- Two of these join a valve body to the air cylinder above it, one on each side of the moving blade: 3,000 a year.
- Datums: pipe axis for heights, the blade's mid-plane for depth.
- Body: M10 threads at ±37.5 mm, 162 up, in a face 42 mm from the mid-plane.
- Cylinder: M10 threads at ±30 mm, 414 up, same plane.
- The pipe flange's rim, 142.5 mm in radius, lies just below.
- Between the plates a 9 mm blade, 164 wide, rises 152 mm and sticks out at both sides. Sheet guards for it must be screwed to the plates' sides, M4, 31 mm from the mid-plane.
- A 6 mm indicator pin sticks out through the plate and travels from 202 to 354 mm up. It must not touch.
- Load: 9.3 kN of thrust, shared by two plates, pull or push.
- Hosed down; no contact with the stock.

Half the thrust is 4.65 kN. In 4 mm sheet the weakest section, across the lower bolt holes, is (106 − 21) × 4 = 340 mm², so 14 MPa. Mild steel is ample, and since no stock touches it, powder coat replaces stainless. Laser and press brake need no special tooling.

Both long edges are folded 26 mm inward. The folds stiffen the plate against the cylinder swaying along the pipe, and give the guards a face with tapped M4 holes. They end 20 mm from the mid-plane, so the blade passes between them. The edges lean out 2.5° towards the bottom. Below the folds the foot is flat, with a 7 mm relief where the bend ends.

The plate is 277 mm long and ends 148 mm above the axis, 5.5 mm clear of the flange's rim. The 184 × 12 mm slot leaves the pin 3 mm on each side and at the bottom, and more at the top. The bolt holes are 10.5 mm.

The part in CadQuery (millimetres):

```python
"""Yoke plate. Origin: the middle of the top edge, on the inner face."""

import math

import cadquery as cq

PAD_Z = 42
PIN_Y = 202
YOKE_TOP, YOKE_L, YOKE_T, YOKE_R, YOKE_W, YOKE_TAPER = 425, 277, 4, 4, 98, 2.5
FOLD_L, FOLD_H, FOOT_W, FOOT_CHAMFER = 194, 26, 106, 11
FOOT_LEAD = 7  # relief where the fold ends
SLOT_W, SLOT_L = 12, 184
LOWER_BOLT, UPPER_BOLT, YOKE_CLEAR = (37.5, 162), (30, 414), 10.5
SCREW_Z = 31
SCREW_DROPS = (34, 175)
SCREW_TAP = (4, 0.7)


def pair(x, y):
    return [(x, y), (-x, y)]


FOLD = cq.Location((YOKE_W / 2 - YOKE_T - YOKE_R, 0, 0), (0, 0, 1), YOKE_TAPER)  # where the yoke's edge starts to bend
FOLD_OUT = YOKE_R + YOKE_T


def on_fold(out, down):
    """A point beside the yoke's slanted edge."""
    x, y, _ = (FOLD * cq.Location((out, -down, 0))).toTuple()[0]
    return x, y


def yoke_foot():
    """The right edge of the yoke below its fold, from the bottom up."""
    return [(FOOT_W / 2 - FOOT_CHAMFER, -YOKE_L), (FOOT_W / 2, FOOT_CHAMFER - YOKE_L), (FOOT_W / 2, -FOLD_L - FOOT_LEAD)]


SLOT_Y = PIN_Y - SLOT_W / 2 + SLOT_L / 2 - YOKE_TOP
YOKE_HOLES = [(x, y - YOKE_TOP) for x, y in pair(*LOWER_BOLT) + pair(*UPPER_BOLT)]


def bend_middle(radius):
    """The middle of a right-angle bend's arc in the fold's section."""
    return radius * math.sqrt(0.5), radius * math.sqrt(0.5) - YOKE_R


plate = (
    cq.Workplane("XY")
    .polyline([(0, -YOKE_L), *yoke_foot(), on_fold(0, FOLD_L), on_fold(0, 0), (0, 0)])
    .close()
    .extrude(YOKE_T)
)

fold = (
    cq.Workplane("XZ")
    .moveTo(0, YOKE_T)
    .threePointArc(bend_middle(FOLD_OUT), (FOLD_OUT, -YOKE_R))
    .lineTo(FOLD_OUT, YOKE_T - FOLD_H)
    .lineTo(YOKE_R, YOKE_T - FOLD_H)
    .lineTo(YOKE_R, -YOKE_R)
    .threePointArc(bend_middle(YOKE_R), (0, 0))
    .close()
    .extrude(FOLD_L)
)
screws = (
    cq.Workplane("YZ", origin=(0, 0, SCREW_Z - PAD_Z))
    .pushPoints([(-down, 0) for down in SCREW_DROPS])
    .circle(SCREW_TAP[0] / 2)
    .extrude(FOLD_OUT)
)
fold = cq.Workplane(obj=fold.cut(screws).val().moved(FOLD))

yoke = plate.union(fold).mirror("YZ", union=True)
slot = cq.Workplane("XY").center(0, SLOT_Y).slot2D(SLOT_L, SLOT_W, 90).extrude(YOKE_T)
holes = cq.Workplane("XY").pushPoints(YOKE_HOLES).circle(YOKE_CLEAR / 2).extrude(YOKE_T)

result = yoke.cut(slot).cut(holes)
```
